This floor separates a reader's dark plate chamber from the optics above it; positions are (x, y) in mm, x backward from the front frame's inner face, y leftward from the centre. From below it meets walls at (19,134), (19,-153), (229,134), (229,-153) and a partition at (330,-100), (330,60), all M4, and a heater at x 14 and 214, y -132 and 102, M3; on top, by M4, stand a lift column at (49,147), (109,147) with 3 mm dowels at (62,147), (122,147), a bridge at (348,-160), (348,50), monochromators at (317,111), (317,159), (356,135) and (446,-111), (494,-111), (470,-150), lamp (146,151), (146,175), photomultiplier (486,80), (510,80), reference detector (494,148), (494,172), hood wall (414,0), (414,±150) and tray (479,119), (512,119). The frame takes M4 at y ±112, a hood 374 mm wide inside takes M3 at x 34, 204, 374, a 32 mm light seal sits at (114,-15), an M6 shipping screw at (270.5,-166); 20 N stands 136 mm behind the partition, the rear panel is at x 551.5, and 600 are needed yearly.

The optics above refer to this one plate, so it is a single flat piece of aluminium 6061, 524 x 374 x 8 mm. It is laser-cut, then drilled, tapped and reamed in a jig, which keeps the many seats true to each other. Black anodising keeps reflections down.

The rear part overhangs the partition. There 20 N at 136 mm gives 2720 N mm on a section of 374 x 8² / 6 = 3990 mm³, or 0.7 MPa, and a sag of about 0.015 mm at the load, so the monochromator needs no rear support. The plate stops 27.5 mm short of the rear panel, which leaves a way down for leads.

Eight millimetres also serves the screws. Most units on top go into through threads, and the frame and hood screws into blind threads in the edges, with 2 mm of metal above and below an M4. The width of 374 mm fills the hood.

The two dowel holes are reamed to 2.97 mm, so the pins press in and the lift column returns to its place after service.

The model, in FreeCAD:

```python
"""Deck. The front frame's inner face is at x = -14 here, so each x is 14 less than in the brief; y is the same, and the underside is at z = 134."""

import FreeCAD as App
import Part
from FreeCAD import Vector

SKIN = 1.5
PLATE, BASE_Z, DECK_Z, FRAME_X, PARTITION_X, BRIDGE_X = 8, 30, 134, -22, 312, 330
DECK, INSIDE = DECK_Z + PLATE, FRAME_X + PLATE
SIDES = (134, -153)
DECK_HALF = 187
DECK_END = 510
HOOD_WALL_X = 388
HOOD_WALL = 2
READ_X, READ_Y = 100, -15  # the optical axis
BUSH_LENGTH = 70
HEATER = (216, 250)
DOWEL_HOLE = 2.97
COLUMN_Y = 130
BRACKET = 3
RING_D = 32
MONO_FLOOR, SLIT_Y = 4, 28
MODULES = (90, 110)
MONOS = [App.Placement(Vector(228, 135, DECK), App.Rotation()),
         App.Placement(Vector(456, -36, DECK), App.Rotation(Vector(0, 0, 1), -90))]  # excitation, emission
TRAY_LEG = 108
REFERENCE = (480, 160, DECK)
UP, DOWN, FRONT, LEFT, RIGHT = Vector(0, 0, 1), Vector(0, 0, -1), Vector(-1, 0, 0), Vector(0, 1, 0), Vector(0, -1, 0)


def facing(way, *points):
    """Places, each a point and the way it faces."""
    return [(Vector(p), way) for p in points]


def grid(places, a, b=0):
    """Two or four places at centres a x b about each given one, which faces up or down."""
    return [(p + Vector(x, y, 0), way) for p, way in places for x in sorted({-a / 2, a / 2}) for y in sorted({-b / 2, b / 2})]


COLUMN_DOWELS = facing(UP, *[(x, COLUMN_Y + 17, DECK_Z + 0.5) for x in (48, 108)])
LOCK_TRAVEL = 8
LOCK_LENGTHS = (22, 140)
LOCKS = facing(DOWN, (BRIDGE_X - BUSH_LENGTH - 3.5, -166, BASE_Z - LOCK_TRAVEL))
HEATER_POSTS = grid(facing(UP, (READ_X, READ_Y, DECK)), HEATER[0] - 16, HEATER[1] - 16)
WALL_TIES = [(x, y) for x in (5, 215) for y in SIDES] + [(PARTITION_X + PLATE / 2, y) for y in (-100, 60)]
MONO_HOLES = [(75, -24), (75, 24), (114, 0)]
SCREWS = {
    "Deck screw": ("ISO4762 M4x16", facing(UP, *[(*p, DECK) for p in WALL_TIES])),
    "Frame screw": ("ISO4762 M4x16", facing(FRONT, *[(FRAME_X, y, DECK_Z + PLATE / 2) for y in (-112, 112)])),
    "Bridge screw": ("ISO4762 M4x16", facing(DOWN, *[(BRIDGE_X + PLATE / 2, y, DECK_Z) for y in (-160, 50)])),
    "Hood screw": ("ISO7380 M3x8", [facing(way, (x, way.y * (DECK_HALF + SKIN), DECK_Z + PLATE / 2))[0] for way in (LEFT, RIGHT) for x in (20, 190, 360)]),
    "Hood wall screw": ("ISO7380 M4x8", facing(UP, *[(HOOD_WALL_X + 12, y, DECK + HOOD_WALL) for y in (-150, 0, 150)])),
    "Upper heater screw": ("ISO7380 M3x12", HEATER_POSTS),
    "Column screw": ("ISO4762 M4x10", facing(UP, *[(x, COLUMN_Y + 17, DECK + BRACKET) for x in (35, 95)])),
    "Box screw": ("ISO4762 M4x10", facing(UP, *[m.multVec(Vector(*p, MONO_FLOOR)) for m in MONOS for p in MONO_HOLES])),
    "Module screw": ("ISO4762 M4x10", facing(UP, *[m.multVec(Vector(-length - 6, SLIT_Y + y, 4)) for m, length in zip(MONOS, MODULES) for y in (-12, 12)])),
    "Reference screw": ("ISO4762 M4x16", grid(facing(DOWN, (*REFERENCE[:2], DECK_Z)), 0, 24)),
    "Tray screw": ("ISO4762 M4x8", facing(UP, *[(x, TRAY_LEG + 11, DECK + SKIN) for x in (465, 498)])),
}
CLEARANCE = {3: 3.4, 4: 4.5}
PITCH = {3: 0.5, 4: 0.7}


def sized(name):
    """Diameter and length of that screw."""
    return map(float, SCREWS[name][0].split()[1].lstrip("M").split("x"))


def heads(name):
    return SCREWS[name][1]


def bore(d, z0, z1, places):
    return [Part.makeCylinder(d / 2, z1 - z0, p + way * z0, way) for p, way in places]


def clear(*names):
    """Clearance holes for these screws."""
    holes = []
    for name in names:
        d, length = sized(name)
        holes += bore(CLEARANCE[d], -length, 0, heads(name))
    return holes


def tap(*names):
    """Tapped through holes for these screws."""
    holes = []
    for name in names:
        d, length = sized(name)
        holes += bore(d, -length - 6, 0, heads(name))
    return holes


def blind_tap(d, length, places):
    """A thread 2 deeper than the screw, on a core hole 2 deeper again."""
    return bore(d, -length - 2, 0, places) + bore(d - PITCH[d], -length - 4, 0, places)


def tap_blind(*names):
    holes = []
    for name in names:
        holes += blind_tap(*sized(name), heads(name))
    return holes


deck = Part.makeBox(DECK_END - INSIDE, 2 * DECK_HALF, PLATE, Vector(INSIDE, -DECK_HALF, DECK_Z))
holes = [
    *bore(RING_D, DECK_Z, DECK, facing(UP, (READ_X, READ_Y, 0))),
    *bore(DOWEL_HOLE, -1, PLATE, COLUMN_DOWELS),
    *bore(6, -LOCK_LENGTHS[1], 0, LOCKS),
    *clear("Deck screw", "Bridge screw", "Upper heater screw", "Reference screw"),
    *tap("Column screw", "Box screw", "Module screw", "Hood wall screw", "Tray screw"),
    *tap_blind("Frame screw", "Hood screw"),
]
for hole in holes:
    deck = deck.cut(hole)

result = deck
Part.show(result)
```
